Between a robot's forearm and its wrist housing lies a plate that carries two belt shafts and the rear end of a central tube. The datum is the forearm's front face, which has a 196 mm bore; the wrist housing in front has a 208 mm bore, and both are 246 mm across. Twenty-one M10 bolts clamp the stack on a 226 mm circle, every 15° except for a 60° gap on the left, seen from behind, where the housing has a window in its side. The tube's ball bearing, 47 mm across and 9 mm wide, must lie with its front face 20 mm ahead of the datum. The shafts' bearing sleeves are 55.96 mm thick with 76 mm flanges in front, each with two M6 threads, 33 mm to either side of its centre. They sit 64.7 mm above and below the axis, and must slide 3 mm inward and 0.8 mm outward to slacken and tension the belts. Fitters must reach the belts from behind. Belt pull is about 1 kN. Build 1,000 a year.

The plate has to centre three things on one axis: forearm, housing and tube bearing. So it is a turned part, from a sawn slice of 6061-T6. A 195.94 mm spigot, 5 mm long, enters the forearm, and a 207.94 mm spigot, also 5 mm, enters the housing. Between them is a 15 mm flange. The bearing's 46.99 mm seat is 9 mm deep and stops on a 43 mm shoulder.

The rest is milled. Each sleeve gets a slot 56 mm wide and 59.8 mm long, which guides it sideways and allows exactly the 3.8 mm of travel. Two narrow slots beside each let M6 clamp screws travel with it; they are tightened from behind. About 10 mm of metal stays between each large slot and the bearing seat.

Two 54 mm windows, 64 mm to either side of the axis, let the belts be led on. Two countersunk M6 screws hold plate and housing together before the long bolts go in.

The model, in CadQuery:

```python
"""Bearing plate."""

import cadquery as cq

PRESS = 0.01
TUBE_R = 123
PLATE_T = 15
PILOT = 5
PLATE_PILOT = 196
HOUSING_BORE = 208
WRIST_PCD = 226
INPUT_OFFSET = 64.7
INPUT_SLACK = 3
INPUT_TAKE_UP = 0.8
INPUT_D = 56
INPUT_PCD = 66
TUBE_BEARING_D = 47
TUBE_BEARING_W = 9
CLEARANCE = {6: 6.6, 10: 11}
EDGE = 0.5

PLATE_TOP = PLATE_T + PILOT
PLATE_WINDOW_D = 54
INPUT_TRAVEL = INPUT_SLACK + INPUT_TAKE_UP
SLOT_Y = INPUT_OFFSET + (INPUT_TAKE_UP - INPUT_SLACK) / 2

pilot_r = (PLATE_PILOT - 0.06) / 2
housing_r = (HOUSING_BORE - 0.06) / 2
bore_r = (TUBE_BEARING_D - 4) / 2
bearing_r = (TUBE_BEARING_D - PRESS) / 2
shoulder = PLATE_TOP - TUBE_BEARING_W

BEARING_PLATE = [
    (pilot_r - EDGE, -PILOT),
    (pilot_r, -PILOT + EDGE),
    (pilot_r, 0),
    (TUBE_R - EDGE, 0),
    (TUBE_R, EDGE),
    (TUBE_R, PLATE_T - EDGE),
    (TUBE_R - EDGE, PLATE_T),
    (housing_r, PLATE_T),
    (housing_r, PLATE_TOP - EDGE),
    (housing_r - EDGE, PLATE_TOP),
    (bearing_r + EDGE, PLATE_TOP),
    (bearing_r, PLATE_TOP - EDGE),
    (bearing_r, shoulder),
    (bore_r + EDGE, shoulder),
    (bore_r, shoulder - EDGE),
    (bore_r, -PILOT + EDGE),
    (bore_r + EDGE, -PILOT),
]

plate = cq.Workplane("XZ").polyline(BEARING_PLATE).close().revolve(360, (0, 0, 0), (0, 1, 0))

# Slots for the input cartridges and their clamp screws, and two windows
bottom = cq.Workplane("XY", origin=(0, 0, -PILOT))
cartridge_slots = (
    bottom.pushPoints([(0, SLOT_Y), (0, -SLOT_Y)])
    .slot2D(INPUT_D + INPUT_TRAVEL, INPUT_D, 90)
    .extrude(PLATE_TOP + PILOT)
)
clamp_slots = (
    bottom.rarray(INPUT_PCD, 2 * SLOT_Y, 2, 2)
    .slot2D(CLEARANCE[6] + INPUT_TRAVEL, CLEARANCE[6], 90)
    .extrude(PLATE_TOP + PILOT)
)
windows = (
    bottom.pushPoints([(64, 0), (-64, 0)])
    .circle(PLATE_WINDOW_D / 2)
    .extrude(PLATE_TOP + PILOT)
)
plate = plate.cut(cartridge_slots).cut(clamp_slots).cut(windows)

# Wrist bolts: none about +x, where the wrist housing has a window in its side
plate = (
    plate.copyWorkplane(cq.Workplane("XY", origin=(0, 0, PLATE_T)))
    .polarArray(WRIST_PCD / 2, 30, 300, 21)
    .hole(CLEARANCE[10])
)

# Plate screws, countersunk from below
underside = cq.Plane(origin=(0, 0, 0), xDir=(1, 0, 0), normal=(0, 0, -1))
plate = (
    plate.copyWorkplane(cq.Workplane(underside))
    .polarArray(WRIST_PCD / 2, 97.5, 360, 2)
    .cskHole(CLEARANCE[6], 13.6, 90)
)

result = plate
```
